A gantry post is a hollow aluminium extrusion 30 mm thick, and a 12 mm guide rod has to end firmly inside it. Design the piece that fills the hollow and holds the rod.

Measured from the post's mid-plane, the hollow is 18.6 mm wide out to 4.1 mm, tapers to 9.2 mm wide at 8.8 mm, and runs straight to 12.8 mm, alike on both sides. Its corners have 2.5 mm radii. The top of the post is open.

The rod comes through a 12.02 mm bore in the inner wall and ends 6 mm beyond the mid-plane, with an M6 thread in its end. The outer wall has a 6.6 mm hole on the same axis. The rod brings 150 N sideways and 340 N along its axis. Four go into each machine, 2,000 a year.

The piece follows the hollow's outline, so it is a short length of its own 6063-T6 profile, sawn to 20 mm. It is 0.2 mm smaller on each flank, for epoxy, and stays bare so that the glue holds. One end is chamfered 0.4 mm to lead it down the post.

It reaches from the outer wall to 6 mm past the mid-plane, on the inner side, where the socket opens: 12.02 mm, 12 deep. Less its lead-in, that gives 150/(12 × 11.5) = 1.1 MPa.

A 6.6 mm hole runs on through the nose, so one M6 screw from outside pulls rod, block and wall together. The nose's flat lands bear with 3.8 × (20 - 6.6) = 51 mm². At 2.5 kN of preload that is 49 MPa. Only 1.1 mm of metal stands beside the screw hole, but the post's walls enclose it.

The part in CadQuery (millimetres):

```python
"""Rod block."""

import cadquery as cq

LEAD_IN = 0.5  # chamfer at the mouth of each seat
CLEAR = {2: 2.4, 2.5: 2.9, 3: 3.4, 4: 4.5, 5: 5.5, 6: 6.6}  # clearance holes
POST_T = 30
POST_HOLLOW = [(9.3, 4.1), (4.6, 8.8), (4.6, 12.8)]
DIE_RADIUS = 0.5
ROD_SOCKET = 12.02
X_SOCKET, ROD_BLOCK_L, ROD_BLOCK_LEAD_IN, GLUE_LINE = 12, 20, 0.4, 0.2  # each end of an X rod sits in a block, in the middle of the post's hollow


def rod_block_section():
    """Fills a post's hollow from the outer wall, at -x, to the mouth of the rod's socket."""
    (wide, shoulder), face = POST_HOLLOW[0], X_SOCKET / 2
    half = [(x, y - GLUE_LINE) for x, y in [*[(-v, u) for u, v in POST_HOLLOW[::-1]], (shoulder, wide), (face, wide + shoulder - face)]]
    points = [*[(x, -y) for x, y in half], *half[::-1]]
    return (
        cq.Sketch()
        .polygon([*points, points[0]])
        .vertices("not >X")
        .fillet(POST_T / 12)
        .reset()
        .vertices(">X")
        .fillet(DIE_RADIUS)
        .reset()
    )


section = rod_block_section()
block = (
    cq.Workplane("XY")
    .placeSketch(section)
    .extrude(ROD_BLOCK_L / 2, both=True)
    .faces("<Z")
    .edges()
    .chamfer(ROD_BLOCK_LEAD_IN)
)

# the rod's seat, with its lead-in
block = (
    block.faces(">X")
    .workplane(origin=(0, 0, 0))
    .hole(ROD_SOCKET, X_SOCKET)
    .faces(">X")
    .edges("%CIRCLE")
    .chamfer(LEAD_IN)
)
block = block.faces(">X").workplane(origin=(0, 0, 0)).hole(CLEAR[6], POST_T)

result = block
```
